The job is a fixed axle on the outside of a robot's upper arm, on which a rocking plate turns. Datum is the arm's hub face, outward positive.

The hub offers a 92 mm pilot bore, 6 mm deep, and six M6 threads on a 114 mm circle. The plate's near face is at 14 mm. Its two taper bearings, 30 x 55 x 17, span 21.5 to 86.5 mm. The inner seal runs on 38 mm. Preload is set from outside by a cap with a 20 mm spigot, 4 mm long, on about 1 mm of shims, drawn down by an M10 screw.

When a stop is hit, two forces act on the plate in nearly the same direction: 13 kN in a plane at -40 mm and 12.6 kN at -4 mm. 300 are needed a year, for a dusty press shop.

Bending is greatest near the inner bearing. Where that bearing begins, the two forces give 13 x 61.5 + 12.6 x 25.5 = 1,120 N m, if they are taken as parallel. On 30 mm that is about 420 MPa. Untreated carbon steel would yield, so the stub is quenched and tempered 42CrMo4, turned from a billet.

The two bearing seats differ on purpose. The inner one is ground 0.015 mm over 30 mm and grips its ring. The outer one is 0.015 mm under, so its ring can slide while the preload is set. The stub ends 1 mm inside the outer bearing's end face, which leaves room for the shims, and a recess in its end centres the cap.

A 132 mm flange, 8 mm thick, takes the six screws, and a 5 mm spigot centres it in the hub. The seal runs on a 38 mm shoulder that also backs the inner bearing. Blackening is enough, as the seals cover the seats.

The part in build123d (millimetres):

```python
"""Elbow stub."""

import math
from collections import namedtuple
from build123d import *

ARM_Y, ROD_Y = 40, 92  # from the robot's upright axis: the arm's face on the side away from the stub, TOP_HUB_T short of the datum, and the middle of the rods that hold the plate
STOCK = 3
LEAD_IN = 0.6
SLIP = 0.03  # play of a pilot, off the inner piece
PITCH = {3: 0.5, 4: 0.7, 5: 0.8, 6: 1, 8: 1.25, 10: 1.5, 12: 1.75, 16: 2}
CLEAR = {3: 3.4, 4: 4.5, 5: 5.5, 6: 6.6, 8: 9, 10: 11, 12: 13.5, 16: 18}
TAP_DRILL = {3: 2.5, 4: 3.3, 5: 4.2, 6: 5, 8: 6.8, 10: 8.5, 12: 10.2, 16: 14}
SEAL_W = 7
Taper = namedtuple("Taper", "number bore od width cone cup corner roller rollers lean land groove slot clip")  # land: the diameter that its seal runs on
T32006 = Taper(number=32006, bore=30, od=55, width=17, cone=17, cup=13, corner=1, roller=5.9, rollers=19, lean=14, land=38, groove=58, slot=2.15, clip=2)
SHIM_T = 1
SEAL_ROOM = SEAL_W + 0.5  # from a hub's face to the back of its cone
EYE_W = 32
EYE_GAP = 2
LEVER_T = 24
PIN_THREAD = 21
TOP_HUB_T = 56
STUB_PILOT = 92
STUB_PCD = 114
STUB_D = 132
STUB_FLANGE_T = 8
STUB_SPIGOT = 5
CONE_FIT = 0.015
CAP_SPIGOT_D, CAP_SPIGOT = 20, 4  # the outer seal runs on the stub's cap, which a spigot centres in the stub's end; the shims lie under it
PLATE_HUB_T = 80
PLATE_Y = ROD_Y + EYE_W / 2 + EYE_GAP + LEVER_T / 2
LOW = (Align.CENTER, Align.CENTER, Align.MIN)
HIGH = (Align.CENTER, Align.CENTER, Align.MAX)
Pad = namedtuple("Pad", "name face size inner", defaults=(0,))  # a milled flat: a diameter, or length and width
Bore = namedtuple("Bore", "name face steps cored grooves", defaults=(0, ()))  # steps: diameter, depth, and whether it is a fit
Holes = namedtuple("Holes", "name face spots kind d depth through pitch", defaults=(False, None))  # kind: drill, tap, ream or spot
Slot = namedtuple("Slot", "name face start end width depth")  # straight, with round ends


def polar(radius, angle):
    return radius * math.cos(math.radians(angle)), radius * math.sin(math.radians(angle))


def ring_of(pcd, count, start=0.0):
    return [polar(pcd / 2, start + 360 * k / count) for k in range(count)]


def level(z, x=0, y=0, up=1):
    return Plane((x, y, z), (1, 0, 0), (0, 0, up))


def outline(points, plane=Plane.XY):
    """A polygon; a third number rounds that corner."""
    turning = sum(a[0] * b[1] - b[0] * a[1] for a, b in zip(points, [*points[1:], points[0]]))
    with BuildSketch(plane) as sketch:
        Polygon(*[p[:2] for p in (points if turning > 0 else points[::-1])], align=None)
        for x, y, radius in [p for p in points if len(p) > 2]:
            fillet(sketch.vertices().sort_by_distance((x, y, 0))[0], radius)
    return sketch.sketch


def rounded_rectangle(plane, size, radius):
    with BuildSketch(plane) as sketch:
        RectangleRounded(*size, radius)
    return sketch.sketch


def turned(profile, at=Plane.XY, mode=Mode.ADD):
    """Revolves a profile of radius and height about the z of a plane."""
    revolve(outline(profile, Plane(at.origin, at.x_dir, -at.y_dir)), Axis(at.origin, at.z_dir), mode=mode)


def sleeve(bore, od, z0, z1, edge=0.0):
    """The profile of a ring with broken edges."""
    r, R = bore / 2, od / 2
    return [(r + edge, z0), (R - edge, z0), (R, z0 + edge), (R, z1 - edge), (R - edge, z1), (r + edge, z1), (r, z1 - edge), (r, z0 + edge)] if edge else [(r, z0), (R, z0), (R, z1), (r, z1)]


def tap_drill(holes):
    return holes.d - holes.pitch if holes.pitch else TAP_DRILL[holes.d]


def drill_depth(holes):
    """Blind holes go on under the thread or the reamed length."""
    if holes.through or holes.kind in ("drill", "spot"):
        return holes.depth
    return holes.depth + (2 * (holes.pitch or PITCH[holes.d]) if holes.kind == "tap" else 1)


def removed(f):
    """The metal that one machined feature takes away."""
    with BuildPart() as cut:
        if isinstance(f, Pad) and isinstance(f.size, tuple):
            extrude(rounded_rectangle(f.face, f.size, min(10, min(f.size) / 2.2)), 3 * STOCK)
        elif isinstance(f, Pad):
            turned(sleeve(f.inner, f.size, 0, 3 * STOCK), f.face)
        elif isinstance(f, Bore):
            profile, top = [(0, 0)], 0
            for d, depth, fit in f.steps:
                profile += ([(d / 2 + LEAD_IN, -top), (d / 2, -top - LEAD_IN)] if fit else [(d / 2, -top)]) + [(d / 2, -depth)]
                top = depth
            turned([*profile, (0, -top)], f.face)
            for d, depth, width in f.grooves:
                turned(sleeve(0, d, -depth, width - depth), f.face)
        elif isinstance(f, Slot):
            with BuildSketch(f.face):
                SlotCenterPoint([(a + b) / 2 for a, b in zip(f.start, f.end)], f.end, f.width)
            extrude(amount=f.depth, dir=-f.face.z_dir)
        else:
            Cylinder(f.d / 2, f.depth, align=HIGH)
            if f.kind in ("tap", "ream") and not f.through:
                Cylinder((tap_drill(f) if f.kind == "tap" else f.d - 0.2) / 2, drill_depth(f), align=HIGH)
            if f.kind == "spot":
                Cylinder(f.d / 2, STOCK, align=LOW)
    return [f.face.location * Pos(*spot) * cut.part for spot in f.spots] if isinstance(f, Holes) else [cut.part]


def machine(*features):
    """Takes faces, bores, slots and holes off the piece that is being built."""
    for kinds in ((Pad,), (Bore, Slot), (Holes,)):
        if cuts := [cut for f in features if isinstance(f, kinds) for cut in removed(f)]:
            add(cuts, mode=Mode.SUBTRACT)


def stepped(*steps, bore=()):
    """A profile from steps of diameter, z from and z to, with a lead-in on each outer corner; bore likewise, from the top down."""
    def contour(rows, out):
        points = []
        for k, (d, a, b) in enumerate(rows):
            way = math.copysign(0.5, b - a)
            proud = [not 0 <= j < len(rows) or out * (d - rows[j][0]) > 2 for j in (k - 1, k + 1)]
            points += [(d / 2 - out * 0.5, a), (d / 2, a + way)] if proud[0] else [(d / 2, a)]
            points += [(d / 2, b - way), (d / 2 - out * 0.5, b)] if proud[1] else [(d / 2, b)]
        return points
    return contour(steps, 1) + (contour(bore, -1) if bore else [(0, steps[-1][2]), (0, steps[0][1])])


def turned_piece(profile, *features):
    with BuildPart() as piece:
        turned(profile)
        machine(*features)
    return piece.part


STUB_FROM = PLATE_Y - LEVER_T / 2 + SEAL_ROOM - ARM_Y - TOP_HUB_T  # where its bearings begin
STUB_SPAN = PLATE_HUB_T - 2 * SEAL_ROOM
STUB_STEP, STUB_END = STUB_FROM + T32006.cone + 2, STUB_FROM + STUB_SPAN - SHIM_T
ELBOW_STUB = stepped((STUB_PILOT - SLIP, -STUB_SPIGOT, 0), (STUB_D, 0, STUB_FLANGE_T), (T32006.land, STUB_FLANGE_T, STUB_FROM),
                     (T32006.bore + CONE_FIT, STUB_FROM, STUB_STEP), (T32006.bore - CONE_FIT, STUB_STEP, STUB_END))
STUB_RECESS = Bore("recess for the cap", level(STUB_END), [(CAP_SPIGOT_D, CAP_SPIGOT, True)])
STUB_HOLES = [Holes("cap screw", level(STUB_END), [(0, 0)], "tap", 10, PIN_THREAD), Holes("flange screws", level(STUB_FLANGE_T), ring_of(STUB_PCD, 6, 30), "drill", CLEAR[6], STUB_FLANGE_T + 1, True)]

result = turned_piece(ELBOW_STUB, STUB_RECESS, *STUB_HOLES)
```
